We need a guard between a robot's cable harness and the fast hollow shaft that it passes through. The datum is the top of the shoulder's floor, on the base axis; depths run down.

- Floor: a 30 H7 bore, 5 mm deep, and two M3 threads at 21 mm either side of the axis. The heads of other screws begin 25 mm from the axis.
- Hollow shaft: bore 29 mm, from 6 to 61.5 mm down, turning at up to 3750 rpm.
- Pulley under it: bore 29.5 mm. Its screw heads end 70.75 mm down.
- Harness: a 13.5 mm bundle that twists 170° each way. Its plugs are threaded through one by one, so leave the widest bore you can.

The guard turns with the shoulder and must never touch the shaft. It is reached from above. Dry, some grease on the harness. 800 a year.

The harness rubs inside and a steel shaft spins outside, so I choose acetal. It is slippery, doesn't conduct, and is kind to wire jackets. The part is round and long, and turning it from bar needs no mould.

The tube is 27.4 mm outside, which leaves 0.8 mm all round in the 29 mm shaft. The bore is 22.5 mm, for a wall of 2.45 mm. The tube runs 78 mm down, 7.25 mm past the pulley's screw heads, to keep loose wires away from them.

A 29.94 mm shoulder, 5 mm long, centres the sleeve in the floor. It is too short to keep the long free tube straight: with up to 0.08 mm of play in 5 mm, the tube could lean about 1 mm at the shaft's lower end, and the gap is 0.8 mm. The flange, screwed down flat on the floor, holds it square and so clear of the shaft. The flange is 49 mm across and 2 mm thick, just inside the ring of neighbouring screw heads, with two 3.4 mm holes.

Both mouths are flared. The top opens to 29.4 mm over the last 6 mm, since the bundle bends there as it twists.

The part in build123d (millimetres):

```python
"""J1 cable sleeve. z points up from the underside of the base; the top of the shoulder's floor, the brief's datum, is at z = 194."""

import math
from collections import namedtuple
from build123d import *

J2_X, J2_Z, UPPER, ELBOW, FORE, NOSE = 100, 320, 250, 20, 250, 65
CENTRE = (0, 0)
LEAD_IN = 0.5
FIT, SLIDE, FLOAT = 0.03, 0.01, 0.3  # play of a pilot; of a floating bearing on its journal, and along it
PILOT = 2  # depth to which a reducer's output enters its link
TIGHT = 0.01
K5 = 0.005
SLIP = 0.02  # play of an outer ring in a G7 seat
PITCH = {3: 0.5, 4: 0.7, 5: 0.8, 6: 1, 8: 1.25, 10: 1.5}
CLEAR = {3: 3.4, 4: 4.5, 5: 5.5, 6: 6.6, 8: 9}
HEAD = {3: 5.5, 4: 7, 5: 8.5, 6: 10}
BASE_TOP = 164
J1_LEDGE = 121  # seat of the motor plate
SHOULDER_WEB = 51
SHOULDER_FLOOR = 194
UPPER_WEB = 53
ELBOW_FRONT = 61
ELBOW_BOSS = 43.5
FORE_BACK = 95
FORE_WALL = 101.5
FORK_GAP = 28.5
FORE_RIM = 33
WRIST_HALF = 27.5
J6_SEAT = 32.5
FLANGE_D, FLANGE_T, FLANGE_NECK = 55, 4, 37.5
TOOL_PCD, TOOL_BORE, TOOL_PIN, TOOL_PILOT, TOOL_STEP = 31.5, 20, 5, 40, 6  # ISO 9409-1-31.5-4-M5
Servo = namedtuple("Servo", "watts torque side corner pilot pcd screw flange shaft stator brake cap_d cap grams")
SERVO_400 = Servo(400, 1.27, 60, 39.5, 50, 70, 5, 7, 14, 62, 26, 48, 15, 1750)
SERVO_150 = Servo(150, 0.48, 40, 26.8, 30, 46, 3, 5, 8, 62, 15, 26, 22, 850)
SERVO_50 = Servo(50, 0.16, 40, 26.8, 30, 46, 3, 5, 8, 36, 15, 26, 8, 500)
KEY = {8: (3, 1.8), 10: (3, 1.8), 12: (4, 2.5), 14: (5, 3)}
FLAT = 0.5
PULLEY_KEY, CAM_KEY = {"J2": 10, "J3": 8}, {"J2": 14, "J3": 10}
END_SCREW, END_GRIP, END_GAP = {8: 3, 10: 4, 14: 4}, 8, 0.2  # shaft: the screw that clamps its pulley to the shoulder; its length; the shaft ends short of its washer
SET_SCREW = {6: 3, 10: 4, 12: 5}  # shaft: the set screw that holds a hub endwise
Hollow = namedtuple("Hollow", "size ratio torque od ft pcd n screw body depth outz length bore shaft outd opcd on om ind ipcd grams")
HOLLOW = {"J1": Hollow(25, 50, 39, 115, 9, 102, 12, 4, 90, 25.5, 23, 55.5, 29, 35, 76, 57, 12, 4, 42, 35.5, (1428, 420, 200)),
          "J4": Hollow(17, 50, 11, 75, 7, 68.5, 8, 3, 62, 17, 19, 43.5, 19, 23, 50, 36, 8, 3, 32, 25.5, (480, 170, 70))}
J1_FACE, J4_FACE = BASE_TOP + HOLLOW["J1"].outz, FORE_BACK + PILOT
J4_SEAT = J4_FACE - HOLLOW["J4"].outz
Cup = namedtuple("Cup", "series size ratio torque od length mouth teeth pcd n screw outd hub proud opcd on om shaft bearing pilot grams")
CUP = {"J2": Cup("standard", 25, 80, 63, 85, 44, 66, 10, 77, 12, 4, 56, 16, 3, 38, 8, 6, 12, "6801", "6800", (850, 340, 240)),
       "J3": Cup("high-torque", 17, 80, 29, 62, 34, 45, 6.5, 55, 8, 3, 40, 11, 3, 26, 8, 4, 10, "6800", "686", (375, 110, 65)),
       "J5": Cup("short high-torque", 14, 50, 4.8, 50, 19, 37, 4, 44, 6, 3, 34, 7.5, 2.5, 27, 6, 3, 6, "686", "684", (125, 50, 28)),
       "J6": Cup("short high-torque", 14, 50, 4.8, 50, 20.5, 37, 4, 44, 6, 3, 34, 9, 3, 13.5, 6, 3, 6, "686", None, (130, 62, 28))}
Dowel = namedtuple("Dowel", "d length head pcd angle")
DOWEL = {"J1": Dowel(5, 12, 5, 57, 15), "J2": Dowel(5, 12, 5, 38, 22.5), "J3": Dowel(3, 8, 4, 26, 22.5),
         "J4": Dowel(3, 8, 4, 36, 67.5), "J5": Dowel(3, 8, 4, 27, 30), "J6": Dowel(3, 8, 4, 27, 90)}
DOWEL_END = 0.5
CLAMP_RING = {"J2": (49, 25, 3), "J3": (33, 18, 2)}
OIL_CIRCLE, OIL_THREAD, OIL_ANGLES = 59, 5, {"filler": 90, "level": 330, "drain": 285}  # angles in the shoulder's side view
MOUTH, CAP_T, CAP_FLANGE, CAP_GRIP, CAP_PLAY = 2, 10, 4, 7, 0.07  # depth of a reducer's pilot bore; bearing caps of J2 and J3
CAP = {"J2": (102, 93.5, 19, 3), "J3": (75, 68.5, 16, 4)}  # flange, bolt circle, diameter and width of the seal
SEAL_Z = 2 - CAP_T
WRIST_CAP_D, WRIST_CAP_FLANGE, STUB_D, STUB_END = 51, 2, 33, 19
BEARING = {"6801": (12, 21, 5), "6800": (10, 19, 5), "686": (6, 13, 5), "684": (4, 9, 4)}
Support = namedtuple("Support", "bore od width kn grams port seat start")
SUPPORT = {"J2": Support(65, 85, 10, 11.9, 128, 50, 40.5, 45), "J3": Support(50, 65, 7, 6.1, 52, 34, ELBOW_BOSS, 47),
           "J5": Support(30, 42, 7, 2.9, 25, 35, None, WRIST_HALF - 7)}
HOME_D = 3
HOME = {"J2": (50, 270), "J3": (38.5, 190), "J4": (35, 135), "J5": (28, 235), "J6": (22, 90)}  # radius, angle
MITRE_BACK = 16
MITRE_SPACER = (6, 8, 3)  # between gear and bearing: it takes the thrust, and its grade sets the backlash
Belt = namedtuple("Belt", "pitch width teeth driven driver height motor plate screw ears")
BELT = {"J1": Belt(3, 9, 110, 56, 35, 11, SERVO_400, 5, 5, [(20, 39), (-20, 39), (-20, -39), (20, -39)]),
        "J2": Belt(3, 9, 115, 40, 40, 11, SERVO_400, 5, 4, [(36.5, 0), (0, 36.5), (-36.5, 0), (-4, -36.5)]),
        "J3": Belt(3, 6, 133, 28, 32, 9.3, SERVO_150, 3, 4, [(27, -6), (-6, 25), (-26.5, -14)]),
        "J4": Belt(2, 6, 107, 60, 46, 9.3, SERVO_50, 3, 3, [(24.5, -15.8), (-9.5, 37.5), (-15, 28)]),  # a driver reaches all three from the elbow's back
        "J5": Belt(2, 4, 111, 39, 30, 6.3, SERVO_50, 3, 3, [(26.5, 0), (0, 26.5), (-26.5, 0), (0, -26.5)]),
        "J6": Belt(2, 4, 174, 48, 48, 6.3, SERVO_50, 3, 3, [(26, -12), (26, 2), (0, 26.5)])}
Sleeve = namedtuple("Sleeve", "end bore tube seat flange t screws")
SLEEVE = {"J1": Sleeve(116, 22.5, 27.4, 30, 49, 2, [(-21, 0), (21, 0)]), "J4": Sleeve(44, 16, 18, 20, 30, 2.5, [(-12.5, 0), (12.5, 0)])}
POST = 12  # pillars of the J4 motor plate


def frame(origin, z, x):
    return Plane(origin=origin, x_dir=x, z_dir=z).location


def slant(angle):
    """A direction in a link's side view."""
    return math.cos(math.radians(angle)), 0, math.sin(math.radians(angle))


X, Y, Z = Vector(1, 0, 0), Vector(0, 1, 0), Vector(0, 0, 1)
BELT_SLANT = {"J2": 224.5, "J3": 268.5}
STAGE = {"J1": frame((0, 0, J1_LEDGE), Z, -X), "J2": frame((J2_X, -SHOULDER_WEB, J2_Z), -Y, slant(BELT_SLANT["J2"])),
         "J3": frame((0, -UPPER_WEB, UPPER), -Y, slant(BELT_SLANT["J3"])), "J4": frame((ELBOW_FRONT - POST - BELT["J4"].plate, 0, ELBOW), X, -Z) * Rot(0, 0, 14.2),
         "J5": frame((FORE, -FORE_RIM, 0), -Y, -X), "J6": frame((FORE, FORE_RIM, 0), Y, slant(189.5))}
REDUCER = {"J1": Pos(0, 0, BASE_TOP) * Rot(0, 0, 15), "J2": frame((J2_X, CAP_T - CAP_FLANGE - SHOULDER_WEB, J2_Z), Y, slant(BELT_SLANT["J2"])),
           "J3": frame((0, CAP_T - CAP_FLANGE - UPPER_WEB, UPPER), Y, slant(BELT_SLANT["J3"])), "J4": frame((J4_SEAT, 0, ELBOW), X, Y) * Rot(0, 0, 22.5),
           "J5": frame((FORE, -FORK_GAP, 0), Y, X), "J6": frame((J6_SEAT, 0, 0), X, Z)}


def on(axis, level):
    """The sketch plane across an axis; its coordinates are (y, z), (x, z) or (x, y)."""
    return {"X": Plane.YZ.offset(level), "Y": Plane.XZ.offset(-level), "Z": Plane.XY.offset(level)}[axis]


def ring(pcd, count, start=0, at=CENTRE):
    turns = [math.radians(start + 360 * k / count) for k in range(count)]
    return [(at[0] + pcd / 2 * math.cos(t), at[1] + pcd / 2 * math.sin(t)) for t in turns]


def box(u0, u1, v0, v1, r=0):
    return [(u0 + r, v0 + r, r), (u1 - r, v0 + r, r), (u1 - r, v1 - r, r), (u0 + r, v1 - r, r)]


def arcs(outline):
    """Each circle with the angle of the outward normal where its arc starts, and the arc's sweep."""
    normals = [math.atan2(b[1] - a[1], b[0] - a[0]) - math.acos((a[2] - b[2]) / math.dist(a[:2], b[:2])) for a, b in zip(outline, [*outline[1:], outline[0]])]
    return [(*c, normals[k - 1], (normals[k] - normals[k - 1]) % math.tau - math.tau * (c[2] < 0)) for k, c in enumerate(outline)]


def face_of(outline):
    if len(outline) == 1:
        return Face(Wire.make_circle(outline[0][2], Plane((*outline[0][:2], 0))))
    spans = [[Vector(u + r * math.cos(a + sweep * f), v + r * math.sin(a + sweep * f)) for f in (0, 0.5, 1)] for u, v, r, a, sweep in arcs(outline)]
    edges = []
    for span, following in zip(spans, [*spans[1:], spans[0]]):
        if (span[0] - span[2]).length > 1e-6:
            edges.append(Edge.make_three_point_arc(*span))
        edges.append(Edge.make_line(span[2], following[0]))
    return Face(Wire(edges))


def pad(axis, outline, start, end, draft=0, mode=Mode.ADD):
    """Extrudes an outline from one level to another."""
    plane, way = on(axis, start), {"X": X, "Y": Y, "Z": Z}[axis] * math.copysign(1, end - start)
    sketch = face_of(outline if plane.z_dir.dot(way) > 0 else [(u, -v, r) for u, v, r in outline[::-1]])
    solid = extrude(sketch, amount=abs(end - start), taper=draft, mode=Mode.PRIVATE).solid()
    add(solid.moved(frame(plane.origin, way, plane.x_dir)), mode=mode)


def hollow(axis, outline, start, end, draft=0):
    return pad(axis, outline, start, end, draft, Mode.SUBTRACT)


def turn(profile, mode=Mode.ADD):
    """Revolves a profile of (r, z) about z."""
    return revolve(Face(Wire.make_polygon([(r, 0, z) for r, z in profile])), Axis.Z, mode=mode)


Cut = namedtuple("Cut", "kind axis top floor where d", defaults=[0])


def machine(cuts):
    """Takes the machined features out of the part that is being built."""
    for cut in cuts:
        depth, down = abs(cut.top - cut.floor), math.copysign(1, cut.floor - cut.top)
        if cut.kind in ("face", "pocket"):
            hollow(cut.axis, cut.where, cut.top - down, cut.floor)
        elif cut.kind == "groove":
            with BuildSketch(mode=Mode.PRIVATE) as slot:
                SlotArc(Edge.make_circle(cut.where[0], start_angle=cut.where[1], end_angle=cut.where[2]), cut.d)
            extrude(on(cut.axis, cut.top) * slot.sketch_local.face(), amount=depth, both=True, mode=Mode.SUBTRACT)
        else:
            r, lead = cut.d / 2, LEAD_IN * (cut.kind == "seat" and depth > 1)
            profile = [(0, 0), (r + lead, 0), *([(r, lead)] if lead else []), (r, depth), (0, depth)]
            if cut.kind == "tap":  # the core drill goes three pitches deeper
                core, end = r - PITCH[cut.d] / 2, depth + 3 * PITCH[cut.d]
                profile[-1:] = [(core, depth), (core, end), (0, end)]
            tool, way = turn(profile, Mode.PRIVATE).solid(), {"X": X, "Y": Y, "Z": Z}[cut.axis] * down
            add([tool.moved(Plane(on(cut.axis, cut.top).from_local_coords(tuple(p[:2])), z_dir=way).location) for p in cut.where], mode=Mode.SUBTRACT)


def home_spot(joint, at=CENTRE):
    return ring(2 * HOME[joint][0], 1, HOME[joint][1], at)


def dowel_spot(joint):
    return ring(DOWEL[joint].pcd, 1, DOWEL[joint].angle)


J6_SHOULDER = MITRE_BACK + MITRE_SPACER[2]


def steps(start, *lengths):
    """One side of a turned profile: (diameter, z up to which it runs), from start on."""
    points = []
    for d, z in lengths:
        points += [(d / 2, start), (d / 2, z)]
        start = z
    return points


def broken(side, outward, c=0.3):
    """The same with every outside edge chamfered."""
    padded, points = [(side[0][0] - outward * 9, side[0][1]), *side, (side[-1][0] - outward * 9, side[-1][1])], []
    for before, (r, z), after in zip(padded, side, padded[2:]):
        if before[1] == z and outward * (r - before[0]) > 2 * c:
            points += [(r - outward * c, z), (r, z + c)]
        elif after[1] == z and outward * (r - after[0]) > 2 * c:
            points += [(r, z - c), (r - outward * c, z)]
        else:
            points.append((r, z))
    return points


def pulley_half(belt):
    return belt.width / 2 + (0.8 if belt.width < 6 else 1.25)


def pulley_z(joint):
    """The middle of the belt, along its reducer's axis."""
    return round((REDUCER[joint].inverse() * STAGE[joint] * Pos(0, 0, BELT[joint].height)).position.Z, 3)


def flat(start, end):
    """The flat of a 6 mm shaft."""
    return Cut("face", "X", 3, 3 - FLAT, box(-3, 3, start, end))


def key_outline(shaft, start, length):
    r = KEY[shaft][0] / 2
    return [(0, start + r, r), (0, start + length - r, r)]


def keyway(shaft, start, length):
    return Cut("pocket", "X", shaft / 2, shaft / 2 - KEY[shaft][1], key_outline(shaft, start, length))


def cam_set(cup):
    return MOUTH + cup.teeth + SET_SCREW[cup.shaft] / 2 + 1


def cam_top(cup):
    return 2 * cam_set(cup) - MOUTH - cup.teeth


def pulley_seat(joint):
    return CUP[joint].shaft - 2 * (joint in CAP)


Turned = namedtuple("Turned", "outside inside cuts")
SPIGOT, COLLAR_END, SLEEVE_GRIP = MOUTH - 0.2, 3, 5.5
CROSS_PULLEY, STUB_TOP = FORE_RIM + BELT["J6"].height, FORE_RIM + WRIST_CAP_FLANGE
OIL_PORTS = {name: ring(OIL_CIRCLE, 1, BELT_SLANT["J2"] - angle)[0] for name, angle in OIL_ANGLES.items()}
TURNED = {}
for j in ("J2", "J3", "J5"):
    cup = CUP[j]
    (d, od, wide), (journal, _, long), hub = BEARING[cup.bearing], BEARING[cup.pilot], cup.length - cup.hub
    outer, inner = (pulley_z(j) + side * pulley_half(BELT[j]) for side in (-1, 1))
    journals = (d + K5, SPIGOT), (d + 2, COLLAR_END), (d, hub - FLOAT), (journal - SLIDE, hub + long)
    if j == "J5":
        back = FORK_GAP - STUB_TOP
        TURNED["J5 input shaft"] = Turned(steps(outer, *journals), [], [flat(outer, inner), flat(MOUTH + cup.teeth, hub)])
        TURNED["J5 bearing cap"] = Turned(steps(back, (WRIST_CAP_D, FORK_GAP - FORE_RIM), (cup.mouth - FIT, SPIGOT)), steps(back, (od - 2.5, SPIGOT - wide), (od + SLIP, SPIGOT)),
                                          [Cut("drill", "Z", back, back + WRIST_CAP_FLANGE, ring(cup.pcd, cup.n), CLEAR[3])])
        continue
    (flange, pcd, seal, _), far, seat = CAP[j], SUPPORT[j], pulley_seat(j)
    TURNED[f"{j} input shaft"] = Turned(steps(outer + END_GAP, (seat, inner), *journals), [],
                                        [keyway(seat, outer - 3, PULLEY_KEY[j] + END_GAP + 3), keyway(d, cam_top(cup) - CAM_KEY[j], CAM_KEY[j]),
                                         Cut("tap", "Z", outer + END_GAP, outer + END_GRIP, [CENTRE], END_SCREW[seat])])
    across, bore, thick = CLAMP_RING[j]
    TURNED[f"{j} clamp ring"] = Turned(steps(0, (across, thick)), steps(0, (bore, thick)), [Cut("drill", "Z", thick, 0, ring(cup.opcd, cup.on), CLEAR[cup.om])])
    TURNED[f"{j} bearing cap"] = Turned(steps(-CAP_T, (flange, CAP_FLANGE - CAP_T), (cup.od + 0.5 - CAP_PLAY, 0), (cup.mouth - FIT, SPIGOT)),
                                        steps(-CAP_T, (d + 2, SEAL_Z), (seal, SPIGOT - wide), (od + SLIP, SPIGOT)),
                                        [Cut("drill", "Z", -CAP_T, CAP_FLANGE - CAP_T, ring(pcd, 8), CLEAR[cup.screw]), Cut("drill", "Z", -CAP_T, 0, ring(cup.pcd, cup.n, 180 / cup.n), CLEAR[cup.screw]),
                                         Cut("bore", "Z", -CAP_T, -CAP_GRIP, ring(cup.pcd, cup.n, 180 / cup.n), HEAD[cup.screw] + 1),
                                         *[Cut("tap", "Z", -CAP_T, SPIGOT, list(OIL_PORTS.values()), OIL_THREAD)] * (j == "J2")])
    lip = far.start + far.width + FLOAT - far.seat
    TURNED[f"{j} support sleeve"] = Turned(steps(-3, (far.port - FIT, 0), (far.bore - SLIDE, lip), (far.bore + 4, lip + 1.2)),
                                           [(far.port / 2 - 1, -3), (far.port / 2 - 1.5, -2), (far.port / 2 - 1.5, lip - 1.5), (far.port / 2 - 1.1, lip + 0.4), (far.port / 2 - 0.3, lip + 1.2)],
                                           [Cut("drill", "Z", lip + 1.2, 0, ring(far.port + 7, 6), CLEAR[3]), Cut("bore", "Z", lip + 1.2, SLEEVE_GRIP, ring(far.port + 7, 6), 6)])
J6_TIP, CROSS_ENDS = J6_SEAT + cam_top(CUP["J6"]), [CROSS_PULLEY + side * pulley_half(BELT["J6"]) for side in (-1, 1)]
TURNED["J6 input shaft"] = Turned(steps(6, (6 + K5, J6_SHOULDER + 5), (8, J6_SEAT - 5), (6 + K5, J6_TIP)), [], [flat(6, MITRE_BACK + 1), flat(J6_SEAT + MOUTH + CUP["J6"].teeth, J6_TIP)])
TURNED["J6 cross shaft"] = Turned(steps(6, (6 + K5, STUB_END + 5), (8, STUB_TOP - 6), (6 + K5, CROSS_ENDS[1])), [], [flat(6, MITRE_BACK + 1), flat(*CROSS_ENDS)])
TURNED["Wrist stub axle"] = Turned(steps(STUB_END, (SUPPORT["J5"].bore - SLIDE, WRIST_HALF + FLOAT), (STUB_D - FIT, FORE_RIM), (WRIST_CAP_D, STUB_TOP)), steps(STUB_END, (BEARING["686"][1] + SLIP, STUB_TOP - 1), (10.5, STUB_TOP)),
                                   [Cut("drill", "Z", STUB_TOP, FORE_RIM, ring(CUP["J5"].pcd, 4), CLEAR[3])])
TURNED["J6 bearing retainer"] = Turned(steps(0, (CUP["J6"].mouth - FIT, MOUTH - 0.1)), steps(0, (10.5, MOUTH - 0.1)), [])
J6_FACE, TOOL_FLOOR = J6_SEAT + CUP["J6"].length, NOSE - TOOL_STEP - CUP["J6"].om  # the screws' heads lie under the tool's bore
TURNED["Tool flange"] = Turned(steps(J6_FACE - PILOT, (FLANGE_NECK, NOSE - TOOL_STEP - FLANGE_T), (FLANGE_D, NOSE - TOOL_STEP), (TOOL_PILOT - 2 * SLIDE, NOSE)),
                               steps(J6_FACE - PILOT, (CUP["J6"].outd, J6_FACE), (7, TOOL_FLOOR), (TOOL_BORE, NOSE)),
                               [Cut("drill", "Z", TOOL_FLOOR, J6_FACE, ring(CUP["J6"].opcd, CUP["J6"].on), CLEAR[3]), Cut("tap", "Z", NOSE, NOSE - 8, ring(TOOL_PCD, 4, 45), 5),
                                Cut("ream", "Z", NOSE, NOSE - TOOL_STEP, ring(TOOL_PCD, 1), TOOL_PIN), Cut("ream", "Z", J6_FACE, J6_FACE + DOWEL["J6"].length - DOWEL["J6"].head + DOWEL_END, dowel_spot("J6"), DOWEL["J6"].d - 2 * TIGHT),
                                Cut("ream", "Z", NOSE - TOOL_STEP, NOSE - TOOL_STEP - FLANGE_T - 0.5, home_spot("J6"), HOME_D)])
for j, seat, wall in (("J1", J1_FACE + 2, SHOULDER_FLOOR), ("J4", J4_FACE + 1.5, FORE_WALL)):
    tube = SLEEVE[j]
    r, face = tube.bore / 2, wall + tube.t
    tail = [(tube.tube / 2 - 0.6, tube.end), (r + 0.1, tube.end + 1), (r, tube.end + 3)]  # both mouths are flared
    TURNED[f"{j} cable sleeve"] = Turned(steps(tube.end, (tube.tube, seat), (tube.seat - 2 * FIT, wall), (tube.flange, face)),
                                         [*tail, (r, seat + 1), (tube.seat / 2 - 0.3, face)], [Cut("drill", "Z", face, wall, tube.screws, CLEAR[3])])
TURNED = {name: Turned(broken(t.outside, 1), broken(t.inside, -1) if t.inside and "sleeve" not in name else t.inside, t.cuts) for name, t in TURNED.items()}


def turned_blank(name):
    outside, inside, _ = TURNED[name]
    with BuildPart() as blank:
        turn(outside + (inside or [(0, outside[0][1]), (0, outside[-1][1])])[::-1])
    return blank.part


name = "J1 cable sleeve"

with BuildPart() as piece:
    add(turned_blank(name))
    machine(TURNED[name].cuts)

result = piece.part
```
